- Job: link the middle joint and the end joint of the longest finger in a child's prosthetic hand, and carry the grip's load.
- Datum: middle joint axis; the finger runs toward -y and bends toward +z.
- Inner neighbour: a fork 7.4 mm wide inside, with its open stop at y = 4.3 below z = -4. The joint turns 0 to 90°. An axle sleeve, 3.04 mm across and 7.4 long, is pressed into this part.
- A 0.4 mm link cord comes through the inner neighbour from the knuckle, where it is anchored on a core of 3.6 mm radius that stands still in the palm. It must turn this part by the same angle as the inner neighbour turns on the knuckle, both ways.
- Outer neighbour, at y = -21.5: a fingertip with a tongue 5.9 mm wide and 4.2 mm in radius, turning 0 to 70°. Its two bearings have a 2 mm bore and lie flush with the tongue.
- A 0.4 mm tendon passes on the palm side. A 1.4 mm elastic cord passes on the back and needs an anchor here.
- Loads: 3 N on the pad; a 10 N knock 38.5 mm from the datum; 68 N in the tendon.
- 30 a year.

I make the inner end a tongue and the outer end a fork, sintered in PA12 on its side so that the layers follow the finger.

The tongue is 6.8 mm wide, 0.3 mm clear of each cheek. Its cords run in a 2 mm groove round a core of 3.6 mm radius. Behind the core the link cord passes a 0.8 mm hole in a 1.2 mm web, with room for a knot on either side, so it holds both ways without glue.

The knock gives 385 N mm at the axis, which is 80 N on the stop's 4.8 mm lever.

The fork is 6.4 mm wide inside, with 2 mm cheeks into which a 2 mm pin is pressed. Small bosses, 2.8 mm across, reach in to 0.1 mm from the bearings and touch the inner rings only, so the tip turns freely.

A pin hole 9.2 mm from the axis takes a steel guide that keeps the tendon down. The elastic's knot lies in a pocket behind the end joint. The pad slopes toward the tip and has 1 mm diamonds.

The model, in FreeCAD:

```python
"""Middle segment long."""

import math

import FreeCAD as App
import Part
from FreeCAD import Vector

LEAD = 0.3  # lead-in of seats and sockets
LENGTH = 21.5
CHEEK_R = 6
TONGUE_R, TONGUE_HALF, CORE_R, GROOVE_HALF = 5.6, 3.4, 3.6, 1
STOP_Y = 4.3  # the beak of a tongue meets the fork here when the joint is open
NECK_Z = 4.4  # the lip of a fork meets the tongue's neck when the joint is shut
ANCHOR_Y, ANCHOR_D, ANCHOR_KNOT, ANCHOR_WEB = 0.6, 0.8, 1.8, 1.2  # the link cord passes a web behind each core, with a knot's seat on either side
PAD_Z, KNURL, KNURL_PITCH, KNURL_H = 5.2, 1, 1.5, 0.3  # grip of the digits, as fine as powder prints it
TENDON_Z, TENDON_WAY, ELASTIC_Z, ELASTIC_WAY = 2.4, 1.8, -3.7, 2
GUIDE_D = 1
GUIDE_Y = 9.2
GUIDE_Z = 3.1
END_R = 4.3
END_IN = 3.2
END_OUT = 5.2
END_PIN_D = 2
END_STOP = 3.2
FORK_PLAY = 0.25
END_BOSS, END_FLOAT = 2.8, 0.1  # the cheeks' bosses meet the inner rings only
KNOT = 3.4
SLEEVE_D = 3
PRESS = 0.04
GLUE_GAP = 0.04
TO_X = App.Rotation(Vector(0, 1, 0), 90)


def block(x, y, z):
    """A box between two values of each coordinate."""
    return Part.makeBox(x[1] - x[0], y[1] - y[0], z[1] - z[0], Vector(x[0], y[0], z[0]))


def rod(d, start, end):
    run = Vector(*end) - Vector(*start)
    return Part.makeCylinder(d / 2, run.Length, Vector(*start), run)


def turned(profile):
    """A body of revolution about z, from (radius, z) corners."""
    points = [Vector(r, 0, z) for r, z in profile]
    face = Part.Face(Part.makePolygon(points + points[:1]))
    return face.revolve(Vector(0, 0, 0), Vector(0, 0, 1), 360)


def bore(d, depth, lead=LEAD):
    """A hole from z = 0 down, with a lead-in at both mouths."""
    r = d / 2
    return turned([(0, 0), (r + lead, 0), (r, -lead), (r, lead - depth), (r + lead, -depth), (0, -depth)])


def spline(points, start, end):
    """A cubic spline through points at parameters 0, 1, 2 and so on, with the slopes of its two ends."""
    last = len(points) - 1
    poles = [points[0], points[0] + start / 3, *points[1:-1], points[-1] - end / 3, points[-1]]
    # solve for the inner poles by repeated sweeps
    for _ in range(60):
        for i in range(1, last):
            before = 1 / 4 if i == 1 else 1 / 6
            after = 1 / 4 if i == last - 1 else 1 / 6
            poles[i + 1] = (points[i] - poles[i] * before - poles[i + 2] * after) / (1 - before - after)
    curve = Part.BSplineCurve()
    curve.buildFromPolesMultsKnots(poles, [4] + [1] * (last - 1) + [4], [float(k) for k in range(last + 1)], False, 3)
    return curve.toShape()


def section(y, left, right, back, palm, fullness, count, step):
    """A closed outline across y. Fullness of the back and of both palm corners: 2 is an ellipse, 8 nearly square."""
    points = []
    for k in range(count):
        across, up = math.sin(2 * math.pi * k / count), -math.cos(2 * math.pi * k / count)
        n = fullness[0 if up < 0 else 1 if across < 0 else 2]
        reach = (abs(across) ** n + abs(up) ** n) ** (-1 / n)
        u, w = across * reach, up * reach
        points.append(Vector(left + (right - left) * (u + 1) / 2, y, back + (palm - back) * (w + 1) / 2))
    slopes = [(points[k - 2] - points[k - 1] * 8 + points[(k + 1) % count] * 8 - points[(k + 2) % count]) / 12 for k in range(count)]
    runs = [[k % count for k in range(start, start + step + 1)] for start in range(step // 2, count, step)]
    return Part.Wire([spline([points[k] for k in run], slopes[run[0]], slopes[run[-1]]) for run in runs])


def limb(rows, back, pad):
    """A digit's body through rows (y, width, back, pad)."""
    sections = [section(y, -w / 2, w / 2, z0, z1, (back, pad, pad), 24, 6) for y, w, z0, z1 in rows]
    return Part.makeLoft(sections, True, False, False, 8)


def knurl(width, length):
    """Raised diamonds on z = 0, about the origin."""
    step, reach = KNURL_PITCH / math.sqrt(2), KNURL / math.sqrt(2)
    across, along = int((width / 2 - reach) / step), int((length / 2 - reach) / step)
    corners = [Vector(reach, 0, -KNURL_H), Vector(0, reach, -KNURL_H), Vector(-reach, 0, -KNURL_H), Vector(0, -reach, -KNURL_H)]
    diamond = Part.Face(Part.makePolygon(corners + corners[:1])).extrude(Vector(0, 0, 2 * KNURL_H))
    return [
        diamond.translated(Vector(i * step, j * step, 0))
        for i in range(-across, across + 1)
        for j in range(-along, along + 1)
        if (i + j) % 2
    ]


def drum(radius, half, edge):
    body = Part.makeCylinder(radius, 2 * half, Vector(-half, 0, 0), Vector(1, 0, 0))
    return body.makeFillet(edge, [e for e in body.Edges if isinstance(e.Curve, Part.Circle)])


def tongue(neck, back=TONGUE_R):
    """The inner half of a joint. Its neck points to +y; its beak stops the open joint, and its shoulder the shut one."""
    x = -TONGUE_HALF
    beak = Vector(x, -STOP_Y, -math.sqrt(TONGUE_R**2 - STOP_Y**2))
    foot = Vector(x, math.sqrt(TONGUE_R**2 - NECK_Z**2), NECK_Z)
    corners = [foot, Vector(x, neck, NECK_Z), Vector(x, neck, -back), Vector(x, -STOP_Y, -TONGUE_R), beak]
    edges = [Part.LineSegment(a, b).toShape() for a, b in zip(corners, corners[1:])]
    edges.append(Part.Arc(beak, Vector(x, -TONGUE_R, 0), foot).toShape())
    body = Part.Face(Part.Wire(edges)).extrude(Vector(2 * TONGUE_HALF, 0, 0))
    return body.makeChamfer(0.4, [e for e in body.Edges if isinstance(e.Curve, Part.Circle)])


def tongue_ways(neck, core=CORE_R):
    """The groove for the cords, the anchor of the link cord, and the seat of the axle sleeve."""
    outline = [(-8, -8), (neck, -8), (neck, -2.6), (0, -2.6), (0, 1.5), (neck, 1.5), (neck, 8), (-8, 8)]
    points = [Vector(-GROOVE_HALF, y, z) for y, z in outline]
    groove = Part.Face(Part.makePolygon(points + points[:1])).extrude(Vector(2 * GROOVE_HALF, 0, 0))
    groove = groove.cut(rod(2 * core, (-GROOVE_HALF - 1, 0, 0), (GROOVE_HALF + 1, 0, 0)))
    anchor = [
        rod(d, (0, core + ANCHOR_Y, low), (0, core + ANCHOR_Y, high))
        for d, low, high in ((ANCHOR_D, -3, 2), (ANCHOR_KNOT, -3, 0), (ANCHOR_KNOT, ANCHOR_WEB, 3))
    ]
    seat = bore(SLEEVE_D, 2 * TONGUE_HALF).transformed(App.Placement(Vector(TONGUE_HALF, 0, 0), TO_X).toMatrix())
    return groove.fuse(anchor + [seat])


def guide_way(face):
    """The hole of a guide pin, and the slit in which the tendon rises from it when the joint bends."""
    pin = rod(GUIDE_D + GLUE_GAP, (-8, -GUIDE_Y, GUIDE_Z), (8, -GUIDE_Y, GUIDE_Z))
    return pin.fuse(block((-0.6, 0.6), (1 - GUIDE_Y, 0.5 - face), (TENDON_Z, 8)))


def middle_segment(length):
    face, pad_end = CHEEK_R + 0.5, END_R - 0.2
    pad = App.Placement(
        Vector(0, -(face + length) / 2, (PAD_Z + pad_end) / 2),
        App.Rotation(Vector(1, 0, 0), math.degrees(math.atan2(PAD_Z - pad_end, length - face))),
    )
    segment = limb([(-face, 11.3, -5.7, 5.7), (-(face + length) / 2, 11, -5.3, 5.2), (-length, 9.9, -4.1, 4.5)], 2.7, 4.5)
    segment = segment.cut(block((-20, 20), (-20, 20), (0, 10)).transformed(pad.toMatrix()))
    segment = segment.fuse([d.translated(Vector(0, 1.3, 0)).transformed(pad.toMatrix()) for d in knurl(8.4, length - face - 3)])
    segment = segment.fuse(drum(END_R, END_OUT, 1.4).translated(Vector(0, -length, 0)))

    # beaks, which stop the straight fingertip
    beaks = block((-4.8, 4.8), (-length - END_STOP, -length), (-4.15, -0.05))
    beaks = beaks.makeFillet(1.4, [e for e in beaks.Edges if e.BoundBox.YLength > 1])
    segment = segment.fuse(beaks)

    segment = segment.fuse(tongue(face).rotated(Vector(0, 0, 0), Vector(0, 0, 1), 180)).removeSplitter()
    segment = segment.cut(tongue_ways(face).rotated(Vector(0, 0, 0), Vector(0, 0, 1), 180))
    segment = segment.cut(guide_way(face))

    # slot of the end joint
    slot = rod(2 * (END_R + FORK_PLAY), (-END_IN, -length, 0), (END_IN, -length, 0))
    slot = slot.fuse(block((-END_IN, END_IN), (-length - 5, -length + 3), (-7, 7)))
    segment = segment.cut(slot)
    segment = segment.fuse([
        rod(END_BOSS, (side * (END_IN - FORK_PLAY + END_FLOAT), -length, 0), (side * END_IN, -length, 0))
        for side in (-1, 1)
    ])

    segment = segment.cut(rod(TENDON_WAY, (0, 0.5 - face, TENDON_Z), (0, -length, TENDON_Z - 0.2)))
    segment = segment.cut(rod(ELASTIC_WAY, (0, 0.5 - face, ELASTIC_Z), (0, -length, -2.6)))
    segment = segment.cut(block((-KNOT / 2, KNOT / 2), (-length, END_R + KNOT - length), (-7, -1.6)))  # the elastic's stopper knot lies here
    pin = bore(END_PIN_D - PRESS, 2 * END_OUT, 0.2)
    segment = segment.cut(pin.transformed(App.Placement(Vector(END_OUT, -length, 0), TO_X).toMatrix()))
    return segment.removeSplitter()


result = middle_segment(LENGTH)
Part.show(result)
```
